Where a pluggable module enters its metal cage, the gap between them must be bridged electrically. This part does so along one long wall of the mouth; each cage has one on the top wall and one on the bottom, so 600,000 are needed a year.

Distances run back from the wall's front edge, and sideways from its middle.
- The wall is 0.25 mm thick. Its edge has a notch 17.1 wide and 0.15 deep, and the part may not stand proud of that edge.
- The gap to the module is 0.15 mm when centred, and varies from 0.05 to 0.25. Contact must hold throughout, at about 0.5 to 1 N per point.
- Breaks in the contact: under 3 mm.
- Outside the wall, a frame leaves 0.15 mm of room over the first 1.25 mm. On the top wall only, its barbs pass into the wall at 4.35 either side, needing openings 2.2 wide from 1.05 to 2.2 back.
- Outside length: 3.8 mm at most.
- The module slides in from the front, by hand, at -40 to +85 °C.

The gap can close to 0.05 mm, so the strip itself must be that thin and must survive being pressed flat. I use 0.05 phosphor bronze, stamped in a progressive die and tinned over nickel. Flattening a bow of radius 4.4 costs 110,000 x 0.05/(2 x 4.4) = 625 MPa, so the strip is the 8% tin grade, C52100, in spring temper, which returns from it.

Six fingers at 2.9 pitch fill the 17 width, with slots of 0.45 between them. Each bow stands 0.6 off the wall, on a finger 5.0 long, so it is flattened by 0.35 at the widest gap of 0.25, by 0.45 with the module centred and by 0.55 at the closest. A bow of 0.42 on a 4.3 finger would give an estimated 0.6 to 0.8 N centred, where it is flattened by 0.27, but at the widest gap only 0.17 is left of that, and so 0.4 to 0.5 N, up to 0.1 short. The longer finger is (4.3/5.0)³ = 0.64 times as stiff, so in proportion I estimate 0.5 to 0.65 N per finger at the widest gap, 0.65 to 0.85 N centred and 0.8 to just over 1 N at the closest, to be tested. The tips end just clear of the wall and slide along it as the bow flattens.

The strip hooks over the edge in the notch. An outer leg 3.2 long pinches the wall, and has two windows for the barbs, which stay empty on the bottom wall. Off the wall it closes in by 3.8 degrees: a stamped bend can be off by a degree, which would leave a leg closed by only 0.8 loose. Its free end stands 0.21 inside the wall's outer face, so the fitting tool must hold the leg open while the strip is pushed on.

The model, in CadQuery, shows the strip off the wall.

```python
"""Long EMI spring."""

from math import copysign, cos, radians, sin
import cadquery as cq

T = 0.25
FRONT_Z = 54.95
SPRING_T, FINGER_PITCH, FINGER_GAP, FINGER_ROOT = 0.05, 2.9, 0.45, 0.4
LONG_W = 17
OUTER_LEG = 3.2
HOOK_R = 0.1
HOOK_Z = FRONT_Z - HOOK_R - SPRING_T
PINCH = 3.8  # degrees by which the outer leg closes in when it is off the wall
LEG_WAY = cq.Vector(-sin(radians(PINCH)), cos(radians(PINCH)))
BOW_R, BOW_START, BOW_RISE, BOW_FALL, BOW_FLAT = 4.4, 3, 19.7, 26, 0.1
SPRING_STEPS = [(OUTER_LEG, -90 - PINCH, HOOK_R), (T - 2 * HOOK_R, BOW_START - 90, HOOK_R),
                (BOW_FLAT, BOW_RISE - BOW_START, BOW_R), (BOW_FLAT, -BOW_RISE - BOW_FALL, BOW_R), (BOW_FLAT, 0, 0)]
FLANGE_Z = 53.7
ROOF_LUGS = (-1.5 * FINGER_PITCH, 1.5 * FINGER_PITCH)
BARB_HOLE = (2.2, 1.15)
BARB_PLAY = 0.2
BARB_HOLE_Z = FLANGE_Z + BARB_PLAY - BARB_HOLE[1] / 2


def direction(angle):
    """Unit vector at an angle in degrees."""
    return cq.Vector(cos(radians(angle)), sin(radians(angle)))


def skin_path(start, heading, steps, thickness, skin):
    """One side of a bent strip: its corners, with an arc's midpoint or None (a line) between each two."""
    point = start + direction(heading + 90) * skin
    path = [point]
    for straight, angle, radius in steps:
        if straight:
            point = point + direction(heading) * straight
            path += [None, point]
        if angle:
            bend = copysign(radius + thickness / 2, angle) - skin
            centre = point + direction(heading + 90) * bend
            middle = centre - direction(heading + angle / 2 + 90) * bend
            heading += angle
            point = centre - direction(heading + 90) * bend
            path += [middle, point]
    return path


def bent_strip(start, heading, steps, thickness):
    """Section of a strip whose middle runs from start through (straight, bend angle, inside radius) steps."""
    near, far = (skin_path(start, heading, steps, thickness, skin) for skin in (-thickness / 2, thickness / 2))
    outline = near + [None] + far[::-1]
    section = cq.Workplane("YZ").moveTo(outline[0].x, outline[0].y)
    for middle, end in zip(outline[1::2], outline[2::2]):
        if middle is None:
            section = section.lineTo(end.x, end.y)
        else:
            section = section.threePointArc((middle.x, middle.y), (end.x, end.y))
    return section.close()


def make_spring(width, fingers, holes):
    """An EMI strip that hooks over a wall's edge; its fingers bow toward +y, into the port.

    The origin lies mid-wall on the notch's floor, 0.15 behind the wall's front edge; +z points out of the mouth.
    """
    drop = (HOOK_R + SPRING_T / 2) * sin(radians(PINCH))  # keeps the hook's top level with the wall's front edge
    start = cq.Vector(-(T + SPRING_T) / 2, -drop) - LEG_WAY * OUTER_LEG
    strip = bent_strip(start, 90 + PINCH, SPRING_STEPS, SPRING_T).extrude(width / 2, both=True)
    # both cuts start at the wall's inner face, as the free leg leans past the wall's middle
    gaps = (
        cq.Workplane("XZ", origin=(0, T / 2, -FINGER_ROOT - OUTER_LEG))
        .rarray(FINGER_PITCH, 1, fingers - 1, 1)
        .slot2D(2 * OUTER_LEG, FINGER_GAP, 90)
        .extrude(-1)
    )
    # windows for the frame's barbs
    windows = (
        cq.Workplane("XZ", origin=(0, T / 2, 0))
        .pushPoints([(x, BARB_HOLE_Z - HOOK_Z) for x in holes])
        .rect(*BARB_HOLE)
        .extrude(1)
        .edges("|Y")
        .fillet(T / 2)
    )
    return strip.cut(gaps).cut(windows)


LONG_SPRING = (LONG_W, 6, ROOF_LUGS)

result = make_spring(*LONG_SPRING)
```
